A small drone needs a cover plate over its frame that also carries the circuit boards and the compass.

- Datum: centre of the plate, underside. It lies on an 80 mm square frame body and is clamped by M3 screws at (±42, ±42).
- The boards hang from it on M3 standoffs in a 30.5 mm square, about 40 g in all, with shocks of 15 g.
- Compass module: 14 x 13 mm, 1 g, stuck on top. Two supply leads 7.2 mm apart run along X under the plate's centre, 56 mm lower than the compass, and carry 12 A in hover. Their field at the compass must stay under 2 µT.
- Propellers of 140 mm turn about 25 mm above the datum, centred at (±87, ±87).
- Leads must pass through from the boards to the top.
- Dry rooms, 5 to 35 °C; 40 wanted each year.

The compass decides the outline. A pair of leads gives 2e-7 x 12 x 0.0072/r². Straight above them, at 56 mm, that is 5.5 µT. With the compass 112 mm out to one side, r is 125 mm and the field falls to 1.1 µT. So the plate grows a boom, 10 mm wide, that ends in a 16 x 15 mm pad. It runs through the 34 mm gap between two propeller circles.

Plywood of 2 mm is light, does not disturb the compass, and is laser-cut in one piece with the boom, then painted.

The rest is an 80 mm square with a 6 mm rim and two diagonal bars, 10 mm wide. The bars run straight through the standoff holes to 12 mm ears at the clamping screws, so the boards' weight goes directly to the corners. The four openings between them save mass and let the leads through.

The part in CadQuery (millimetres):

```python
"""Top plate."""

import math
import cadquery as cq

M3_CLEAR = 3.4
POST_XY = 42
ARM_ANGLES = (45, 135)  # each bar spans two opposite posts
TOP_T = 2
BODY_W = 80
EAR_D, TOP_BAR_W, TOP_RIM, PLATE_R = 12, 10, 6, 3
BOOM_W, COMPASS_Y = 10, -112  # holds the compass away from the motor current
STACK_PITCH = 30.5
COMPASS = (14, 13, 3.5)
POST_AT = POST_XY * math.sqrt(2)

vents = cq.Workplane("XY").rect(BODY_W - 2 * TOP_RIM, BODY_W - 2 * TOP_RIM).extrude(TOP_T)
for angle in ARM_ANGLES:
    bar = cq.Workplane("XY").rect(2 * POST_AT, TOP_BAR_W).extrude(TOP_T)
    vents = vents.cut(bar.rotate((0, 0, 0), (0, 0, 1), angle))
vents = vents.edges("|Z").fillet(PLATE_R)

plate = cq.Workplane("XY").rect(BODY_W, BODY_W).extrude(TOP_T)
for angle in ARM_ANGLES:
    plate = plate.union(
        cq.Workplane("XY").slot2D(2 * POST_AT + EAR_D, EAR_D, angle).extrude(TOP_T)
    )
boom = cq.Workplane("XY").center(0, COMPASS_Y / 2).rect(BOOM_W, -COMPASS_Y).extrude(TOP_T)
compass_pad = (
    cq.Workplane("XY")
    .center(0, COMPASS_Y)
    .rect(COMPASS[0] + 2, COMPASS[1] + 2)
    .extrude(TOP_T)
    .edges("|Z")
    .fillet(PLATE_R)
)
plate = (
    plate.union(boom)
    # inside corners where the ears and the boom leave the body
    .edges("|Z")
    .filter(lambda e: math.hypot(e.Center().x, e.Center().y) < POST_AT)
    .fillet(PLATE_R)
    .union(compass_pad)
    .cut(vents)
    .faces(">Z")
    .workplane(origin=(0, 0, TOP_T))
    .rarray(2 * POST_XY, 2 * POST_XY, 2, 2)
    .hole(M3_CLEAR)
    .faces(">Z")
    .workplane(origin=(0, 0, TOP_T))
    .rarray(STACK_PITCH, STACK_PITCH, 2, 2)
    .hole(M3_CLEAR)
)

result = plate
```
